Two equal inductors of 0.68 µH, within a few per cent, are needed for the low-pass filter of a 13.56 MHz generator that delivers 500 V and 10 A rms. Each also carries the current of a 220 pF capacitor at that voltage, which makes 13.7 A in all. They hang under a 1.6 mm circuit board, which will be drilled to suit, at right angles to each other in an earthed, fan-ventilated box; each has a space 60 mm across its axis, 54 mm along it and 87 mm deep below the board. Production takes 1,200 a year.

An air coil has no core to heat or distort at 13.7 A. With 4.5 turns at 22 mm mean radius over 36 mm, Wheeler's formula gives 0.0394 x 22² x 4.5² / (9 x 22 + 10 x 36) = 0.69 µH.

The wire is 4 mm copper, wound left-handed on a mandrel and silver plated. RF current flows only in its skin, so the loss falls as the diameter grows: about 10 W here before the turns' effect on each other, and twice that with 2 mm wire. The thick wire also holds its own shape, so the coil needs no former.

The pitch of 8 mm leaves 4 mm of air between turns. At 59 ohm the coil sees about 800 V, or 180 V from turn to turn.

The half turn brings both ends out on the same side, straight toward the board. The legs reach 34 mm from the axis: they pass 2 mm through the board and keep the winding 6.4 mm below it.

The model, in CadQuery:

```python
"""Filter coil. Its axis is Z, and the board that it hangs under lies toward +Y."""

import cadquery as cq

COIL_WIRE, COIL_R, COIL_PITCH, COIL_TURNS, COIL_LEG = 4, 22, 8, 4.5, 34
COIL_L = COIL_PITCH * COIL_TURNS


def make_filter_coil():
    helix = cq.Wire.makeHelix(COIL_PITCH, COIL_L, COIL_R, lefthand=True)
    path = cq.Wire.assembleEdges(
        [
            cq.Edge.makeLine(cq.Vector(COIL_R, COIL_LEG, 0), cq.Vector(COIL_R, 0, 0)),
            *helix.Edges(),
            cq.Edge.makeLine(
                cq.Vector(-COIL_R, 0, COIL_L), cq.Vector(-COIL_R, COIL_LEG, COIL_L)
            ),
        ]
    )
    return (
        cq.Workplane("XZ", origin=(COIL_R, COIL_LEG, 0))
        .circle(COIL_WIRE / 2)
        .sweep(path, isFrenet=True, transition="transformed")
    )


result = make_filter_coil()
```
